We need a low step at the right end of a welding cart, somewhere to put things down, and people will stand on it. It must take 1000 N at its outer edge.

It fixes to the underside of the cart's sheet floor. From the floor's end, measured inward, there are M6 holes in rows at 25 and 200 mm; each row has four, 106 mm apart, centred on the cart. Castor plates leave 445 mm free between them under the floor. The corner legs stand 4 mm proud of the floor's end and leave 586 mm between them. The cart is 666 mm wide there, and the step may be as wide. Let it stand out 200 to 260 mm past the floor's end. Quantity: 300 a year.

The step is a cantilever, so it needs a root under the floor. A flat plate with a tongue gives that without welding: 390 mm wide, which passes between the castor plates, and 220 mm long, which takes both screw rows. Outside the legs it widens to 666 mm and stands out 229 mm, with 20 mm radii where the tongue meets the wide part.

The outer screw row is the critical section. 1000 N × 254 mm = 254 N m, on 390 mm less four 6.6 mm holes. At 6 mm thickness that is 254,000 / 2180 = 116 MPa, a third of S355's yield. At 3 mm it would be 466 MPa. A load at a corner twists the plate as well, which is to be tested.

The plate is laser-cut and stays flat. It also has two 46 mm holes near the outer corners.

CAD program (build123d, mm):

```python
"""End shelf, drawn where it stands on the cart: x runs from the cart's middle, z from the ground.
The tray is the cart's sheet floor; it ends at x = INNER_X, and its underside lies at z = TRAY_Z."""

from build123d import *

CLEAR = {2.5: 2.9, 3: 3.4, 4: 4.5, 5: 5.5, 6: 6.6, 8: 9, 12: 13, 16: 17}
FRAME_X = 560
FRAME_Y = 333
LEG_T = 4
SHEET = 3
INNER_X = FRAME_X - LEG_T
TRAY_Z = 155
SHELF_X, SHELF_T = 785, 6
SHELF_TONGUE, SHELF_ROWS, SHELF_PITCH = (220, 390), (25, 200), 106  # under the tray, so that the shelf bears a person; its screws


def outline(*corners, plane=Plane.XY):
    """A sketch through corners (u, v); a third entry such as "C0.5" or "R6" chamfers or rounds that corner."""
    with BuildSketch(plane) as sketch:
        with BuildLine():
            Polyline(*[c[:2] for c in corners], close=True)
        make_face()
        for u, v, edge in (c for c in corners if len(c) == 3):
            corner = sketch.vertices().sort_by_distance((u, v, 0))[0]
            (chamfer if edge[0] == "C" else fillet)(corner, float(edge[1:]))
    return sketch.sketch


SIDES = (-1, 1)
SHELF_SCREWS = [Pos(INNER_X - x, y, TRAY_Z + SHEET) for x in SHELF_ROWS for y in ((k - 1.5) * SHELF_PITCH for k in range(4))]

length, width = SHELF_TONGUE
side = [(INNER_X - length, width / 2, "R5"), (FRAME_X + 4, width / 2, "R20"), (FRAME_X + 4, FRAME_Y, "R5"), (SHELF_X, FRAME_Y, "R5")]
with BuildPart() as shelf:
    extrude(outline(*[(x, -y, r) for x, y, r in side], *side[::-1], plane=Plane.XY.offset(TRAY_Z)), amount=SHELF_T, dir=(0, 0, -1))
    with Locations(*[(SHELF_X - 70, way * (FRAME_Y - 45), TRAY_Z) for way in SIDES]):
        Hole(23)
    with Locations(*SHELF_SCREWS):
        Hole(CLEAR[6] / 2)

result = shelf.part
```
